Two battery packs, each 206 x 91 x 66 mm and 2.7 kg, lie side by side in a tray on top of a drone's plastic tank and need a firm base to which 20 mm wide, 1.5 mm thick straps can hold them against 1.8 g. Taking x rearward and y sideways from the aircraft's centre, the packs are centred at x = -5 and stand on end caps 8 mm long, which hold the cells 1.5 mm off the base; the tray is 204 mm wide, begins at x = -128 and is open to the rear; M4 inserts with 12 mm flanges, 2 mm high, stand at (-116, ±60), (112, ±60) and (144, 0), and shrinkage can shift each by 1.5 mm. A round cover, 40 mm wide, is screwed to the last one, on top of the base. It may be splashed with pesticide, and 3,000 a year are needed.

The packs weigh 5.4 kg, so 1.8 g makes 95 N. The four main supports carry it, about 24 N each; the fifth lies 46 mm behind the packs and only steadies the tongue. The middles of the end caps are at most 18 mm from the rows of screws, so packs that press down bend the sheet by no more than 48 N x 18 mm = 0.86 N m. Packs thrown upward pull on the straps, which sit at x = -62 and 52, up to 60 mm from the screws, and that makes 48 N x 60 mm = 2.9 N m. Over the 120 mm of width that the slots leave, 2 mm thick, the larger one makes 36 MPa, and 5052-H32 yields at about 190. A flat sheet of 5052 aluminium, 2 mm thick, is enough; laser cutting needs no tool at 3,000 a year, and anodising protects it.

The plate is 188 mm wide for packs that take up 183 with a gap between them, and leaves 8 mm to each side wall of the tray and 4 mm to the front one. It rests on the insert flanges, and the 2 mm of air below lets the straps pass underneath and round its edges.

The tank shrinks unevenly, so the five holes are 7.5 mm for M4 screws. That gives 1.75 mm of shift in every direction, and heavy 12 mm washers still cover the four main holes, as the round cover does the fifth. A narrowing tongue reaches back to the fifth insert at x = 144.

Two rows of slanted slots take out weight under the packs. There are also nine short slots of 32 x 4 mm.

CAD program (CadQuery, mm):

```python
"""Battery plate."""

import cadquery as cq

PLATE_T, PLATE_HALF, PLATE_SCREWS = 2, 94, [(x, y) for x in (-116, 112) for y in (-60, 60)]
PLATE_CLEAR = 7.5
GAUGE_X = 144
PACK_X = -5
STRAP_X = 57


def both_sides(points):
    """The outline whose half on +y is given."""
    return [*points, *[(x, -y) for x, y in reversed(points) if y]]


result = (
    cq.Workplane("XY")
    .polyline(both_sides([(-124, PLATE_HALF), (122, PLATE_HALF), (122, 30), (166, 24)]))
    .close()
    .extrude(PLATE_T)
    .edges("|Z")
    .fillet(8)
    .faces(">Z")
    .workplane(origin=(0, 0, 0))
)

for side in (1, -1):
    result = (
        result.pushPoints([(x, side * 40) for x in range(-84, 85, 21)])
        .slot2D(56, 7, side * 60)
        .cutThruAll()
    )

result = (
    result.pushPoints([(PACK_X + x, y) for x in (-STRAP_X, 0, STRAP_X) for y in (-86, 0, 86)])
    .slot2D(32, 4)
    .cutThruAll()
    .pushPoints([*PLATE_SCREWS, (GAUGE_X, 0)])
    .circle(PLATE_CLEAR / 2)
    .cutThruAll()
)
```
